Closes the back of a bench instrument and carries its lid. Datum: bench level, machine centre; depth from the panel's inner face, in mm.

- Covers a housing opening up to 184 wide, z 5 to 46.
- Closed-cell sponge, 8 wide and 3 thick, is glued inside along the top edge. It closes a 2 mm gap to the housing against spills.
- M4 screws into the chassis: x ±38 and ±78, z 37.
- Two hinges, M4 holes at x ±65.5 and ±90.5, z 53.5. Hinge axis: z 66, depth 8.5.
- The lid must stop at 100° open. Its back then passes 0.7 below the axis at 18 behind it, sloping down 8.5° rearward. Allow for 3 mm rubber pads.
- Someone pushes the open lid with 20 N, 205 from the axis.
- Snap-in switch, cut-out 19.4 x 13, panel 0.8 to 2.5 thick, at (-72, 21.5).
- M12 supply socket with flats 11 apart at (-46, 21.5); grommet for an 18 mm hole at (-7, 27).
- Spills, ethanol. Make 2,000 yearly.

The push on the lid is the largest load. Two stops 18 mm behind the axis each take 20 x 205 / 18 / 2 = 114 N. I fold them out of the panel as ledges, 28 mm wide, in 3 mm S235. With a 25 mm lever that is 114 x 25 / (28 x 3² / 6) = 68 MPa. Separate brackets would add parts and screws.

The ledges stand at x ±42, between the hinges, and lean down 8.5° so that the pads meet the lid's back flat. Their inside bend radius is 3 mm. They stand out 29 mm behind the panel, where a hand reaches for the switch, and square corners in 3 mm steel could cut it. Their free corners are therefore rounded to 3 mm in the blank, like the panel's own.

Three millimetres also takes the hinges' M4 threads directly. It is too thick for the snap-in switch, so a pocket milled 1 mm deep from inside leaves 2 mm there. The socket's hole has flats to stop it turning.

The panel is 196 mm wide and overlaps the opening at both sides. It is laser cut, folded and powder coated.

CAD program (CadQuery, mm):

```python
"""Rear panel. Bench level is z = 0 and the machine's centre x = 0; the panel's inner face lies at y = 87.2, and depth grows with y."""

import math
import cadquery as cq


def sin(degrees): return math.sin(math.radians(degrees))


def cos(degrees): return math.cos(math.radians(degrees))


def tan(degrees): return math.tan(math.radians(degrees))


def both(*points): return [(side * x, *rest) for x, *rest in points for side in (-1, 1)]


M4_CLEAR = 4.5
SHEET, DRAFT = 2, 1.5
REAR = 86.5
SKIRT_Z = 5
FOOT_H = 10
LEG_L = 20
CHASSIS_T = 10
CHASSIS_Z = FOOT_H + SHEET + LEG_L
REAR_Y = REAR + 0.7
REAR_W = 196
REAR_T = 3
REAR_HOLES = both(*((x, CHASSIS_Z + CHASSIS_T / 2) for x in (38, 78)))
SWITCH_AT, SWITCH_CUT, SOCKET_AT = (-72, 21.5), (19.4, 13), (-46, 21.5)
SWITCH_WALL, SWITCH_POCKET = 2, (32, 16)  # the switch snaps into 0.8 to 2.5, so the panel is thinned from inside
INLET_AT = (-7, 27)
INLET_HOLE = 18
HINGE_K = 11
HINGE_PX = 25
HINGE_PY = 25
HINGE_X = 78
HINGE_R = HINGE_K / 2
HINGE_HOLES = both((HINGE_PY / 2, HINGE_PX / 2))
HINGE_TAPS = both(*((HINGE_X + x, y) for x, y in HINGE_HOLES))
HINGE_Y = REAR_Y + REAR_T + HINGE_R
HINGE_Z = 66
WIDE_OPEN = 100
STOP_X = 42
STOP_W = 28
STOP_R = 3
STOP_END = 23.5
STOP_CORNER_R = 3  # on the ledges' free corners, where a hand reaches for the switch
PAD_H = 3
BACK_WALL = 3.5  # the lid's back wall, which meets the stops
LID_BACK = cq.Location((0, 0, 0), (1, 0, 0), DRAFT) * cq.Location((0, -HINGE_R, 0), (1, 0, 0), 90)  # inside of the rear wall, z into the lid
ON_STOPS = cq.Location((0, HINGE_Y, HINGE_Z), (1, 0, 0), -WIDE_OPEN) * LID_BACK * cq.Location((0, 0, -BACK_WALL - PAD_H))  # top of the ledges, y along them
STOP_BEND = WIDE_OPEN - DRAFT
_, STOPS_Y, STOPS_Z = ON_STOPS.toTuple()[0]
STOP_ROOT = (STOPS_Y - REAR_Y) / sin(STOP_BEND)
STOP_Z, STOP_SETBACK = STOPS_Z - STOP_ROOT * cos(STOP_BEND), (STOP_R + REAR_T) * tan(STOP_BEND / 2)
REAR_TOP = STOP_Z - STOP_SETBACK - 0.5


def on_ledge(y, z):
    """Point of the ledge's profile, as (y, z) of the panel."""
    return (ON_STOPS * cq.Location((0, y, z))).toTuple()[0][1:]


socket_plane = cq.Workplane("XZ", origin=(SOCKET_AT[0], REAR_Y, SOCKET_AT[1]))
socket_hole = (
    socket_plane.circle(6.1).extrude(-REAR_T)
    .intersect(socket_plane.rect(13, 11.2).extrude(-REAR_T))  # flats keep the M12 socket from turning
)

panel = (
    cq.Workplane("XZ", origin=(0, REAR_Y, 0))
    .pushPoints([(0, (SKIRT_Z + REAR_TOP) / 2)]).rect(REAR_W, REAR_TOP - SKIRT_Z).extrude(-REAR_T)
    .edges("|Y").fillet(3)
    .pushPoints([INLET_AT]).circle(INLET_HOLE / 2).cutBlind(-REAR_T)
    .pushPoints([SWITCH_AT]).rect(*SWITCH_CUT).cutBlind(-REAR_T)
    .pushPoints(REAR_HOLES).circle(M4_CLEAR / 2).cutBlind(-REAR_T)
    .pushPoints([(x, HINGE_Z - y) for x, y in HINGE_TAPS]).circle(2).cutBlind(-REAR_T)
    .pushPoints([SWITCH_AT]).slot2D(*SWITCH_POCKET).cutBlind(SWITCH_WALL - REAR_T)
    .cut(socket_hole)
)

bend_z = STOP_Z - STOP_SETBACK
bend_end = STOP_SETBACK - STOP_ROOT
for x in (-STOP_X, STOP_X):
    ledge = (
        cq.Workplane("YZ", origin=(x, 0, 0))
        .moveTo(REAR_Y, REAR_TOP - 1)
        .lineTo(REAR_Y + REAR_T, REAR_TOP - 1)
        .lineTo(REAR_Y + REAR_T, bend_z)
        .tangentArcPoint(on_ledge(bend_end, -REAR_T), relative=False)
        .lineTo(*on_ledge(STOP_END, -REAR_T))
        .lineTo(*on_ledge(STOP_END, 0))
        .lineTo(*on_ledge(bend_end, 0))
        .tangentArcPoint((REAR_Y, bend_z), relative=False)
        .close()
        .extrude(STOP_W / 2, both=True)
        .faces("|X").edges(">Y").fillet(STOP_CORNER_R)
    )
    panel = panel.union(ledge)

result = panel
```
